- Links a toy robot's shoulder ball to its forearm; one form for both arms, 400,000 a year. Datum: shoulder pivot; mm.
- Shoulder: a 4.4 mm pivot runs front to back through a hollow ball, 26.2 outside and 23.4 inside, with a flat inner wall 6.9 toward the body.
- The ball's slot is 6.7 wide and open from below, outward and over to 145 degrees. It should look filled throughout the lift, -3 to 70 degrees. Its lower edge passes 4.1 from the pivot's axis on the body's side, and is the stop at -3 degrees.
- A rubber ring, 5 bore x 1.5, lies round the pivot on the front face for friction (the right arm's link is turned half round, so there it lies at the rear). The ball's boss runs 0.1 off that face.
- Elbow: 22 below, its axis a quarter turn from the shoulder's. A 4 mm pivot in a fork 8.9 wide, with room for radius 4.6; the forearm bends 86 degrees each way. Round the pivot the fork's faces, 9 across, stand 8.6 apart, and a rubber ring, 4 bore x 1.5, in one of them presses on the eye.
- A child may pull with 90 N.

To keep the slot filled, the top is a sector of a disc rather than a bar: 22.4 mm across, 6.3 thick, reaching round to 146 degrees. As the arm rises the sector slides into the hollow ball, and its end meets the ball's flat wall at about 70 degrees.

Under the raised arm the slot is not filled: at 70 degrees a gap 6.7 wide and about 17 mm long stands open there, so the part misses the brief. No sector cures this in the given ball. What fills the gap has to lie on the body's side of the neck while the arm hangs, and there the flat wall leaves 6.9 - 4.1 = 2.8 mm, room for 13 of the 73 degrees at most.

The lead engineer has to choose before the moulds are cut. Either the ball becomes hollow to 11.7 mm toward the body, which sets each arm 11.7 - 6.9 = 4.8 mm further out; the sector then also reaches 95 degrees round on the body's side, and a rib in the ball has to stop its upper end at 70 degrees, since the slot stays open to 145. Or ball and shoulders stay, and the gap under the raised arm is accepted. The part is drawn for the ball of the brief.

Below the ball the shank is 8.4 x 8.6 mm and ends in a round eye 22 mm down. The pivot holes have 0.2 mm of play. A groove 1 mm deep in the front face leaves the 1.5 mm ring 1.1 to 1.2 mm of height, which gives the friction.

In ABS a pull along the arm is mild: at the eye 90 / (2 x 2.2 x 8.4) = 2.4 MPa. Pockets from both sides leave 2 mm webs and thin the walls, but between them the neck stays solid for 5.3 mm, and may show sink marks.

The two holes cross at right angles, so the mould's halves form the sector with its pivot and two slides form the shank and the eye.

CAD program (CadQuery, mm):

```python
"""Upper arm."""

import math
import cadquery as cq

RUNNING = 0.2
BALL_D = 26.2
DISC_D = 22.4
DISC_W = 6.3
DISC_END = 146
PIVOT_D = 4.4
LINK_HUB_D = 10.8
EYE_D = 4
CORD, LIFT_RING_D = 1.5, 5  # each arm joint is held by an O-ring with this cord
RING_DEPTH = 1
UPPER_ARM, LINK_W, LINK_T, LINK_NECK = 22, 8.4, 8.6, 8.2
FRONT = "XZ"  # distances from it run forward
SIDE = "YZ"  # distances from it run outward on the left


def ray(angle, length):
    """A place in the shoulder's seam: the angle runs from straight down, outward and over the top."""
    return length * math.sin(math.radians(angle)), -length * math.cos(math.radians(angle))


LINK_SPLIT = -BALL_D / 2  # the link is thicker below the ball


def make_link():
    """The upper arm: a sector that fills the ball's slot above the arm, and an eye for the elbow a quarter turn from it."""
    r = DISC_D / 2
    sector = (
        cq.Workplane(FRONT)
        .polyline([(0, 0), (0, -3 * r), (3 * r, -3 * r), (3 * r, 3 * r), ray(DISC_END, 3 * r)])
        .close()
        .extrude(DISC_W / 2, taper=1)
    )
    hub = cq.Workplane(FRONT).circle(LINK_HUB_D / 2).extrude(DISC_W / 2, taper=1)
    neck = (
        cq.Workplane(FRONT)
        .center(0, (LINK_SPLIT - 1.2) / 2)
        .rect(LINK_NECK, 1.2 - LINK_SPLIT)
        .extrude(DISC_W / 2, taper=1)
    )
    head = (
        cq.Workplane(FRONT)
        .circle(r)
        .extrude(DISC_W / 2, taper=1)
        .intersect(sector)
        .union(hub)
        .union(neck)
        .mirror(FRONT, union=True)
    )

    # keeps the wall even
    pocket_sector = (
        cq.Workplane(FRONT)
        .workplane(offset=1)
        .polyline([
            (0, 0),
            (-LINK_NECK / 2 + 1.6, 0),
            (-LINK_NECK / 2 + 1.6, -3 * r),
            (3 * r, -3 * r),
            (3 * r, 3 * r),
            ray(DISC_END - 14, 3 * r),
        ])
        .close()
        .extrude(DISC_W - 1)
    )
    pocket = (
        cq.Workplane(FRONT)
        .workplane(offset=1)
        .circle(r - 1.6)
        .circle(LINK_HUB_D / 2 + 0.2)
        .extrude(DISC_W - 1)
        .intersect(pocket_sector)
    )

    shank = (
        cq.Workplane(SIDE)
        .moveTo(-LINK_T / 2, LINK_SPLIT)
        .lineTo(-LINK_T / 2, -UPPER_ARM)
        .threePointArc((0, -UPPER_ARM - LINK_T / 2), (LINK_T / 2, -UPPER_ARM))
        .lineTo(LINK_T / 2, LINK_SPLIT)
        .close()
        .extrude(LINK_W / 2, taper=1)
        .mirror(SIDE, union=True)
    )

    bottom, top = EYE_D / 2 + 1.5 - UPPER_ARM, LINK_SPLIT - 1.8
    shank_pocket = (
        cq.Workplane(SIDE, origin=(1, 0, (bottom + top) / 2))
        .placeSketch(cq.Sketch().rect(LINK_T - 4, top - bottom).vertices().fillet(0.6))
        .extrude(LINK_W - 1, taper=-1)
    )

    pivot = cq.Workplane(FRONT).circle((PIVOT_D + RUNNING) / 2).extrude(DISC_W, both=True)
    eye = (
        cq.Workplane(SIDE, origin=(-LINK_W, 0, -UPPER_ARM))
        .circle((EYE_D + RUNNING) / 2)
        .extrude(2 * LINK_W)
    )
    ring_groove = (
        cq.Workplane(FRONT)
        .workplane(offset=DISC_W / 2 - RING_DEPTH)
        .circle((LIFT_RING_D + 2 * CORD + 0.4) / 2)
        .extrude(RING_DEPTH + 0.3)
    )

    return (
        head.union(shank)
        .cut(pocket)
        .cut(pocket.mirror(FRONT))
        .cut(shank_pocket)
        .cut(shank_pocket.mirror(SIDE))
        .cut(pivot)
        .cut(eye)
        .cut(ring_groove)
    )


result = make_link()
```
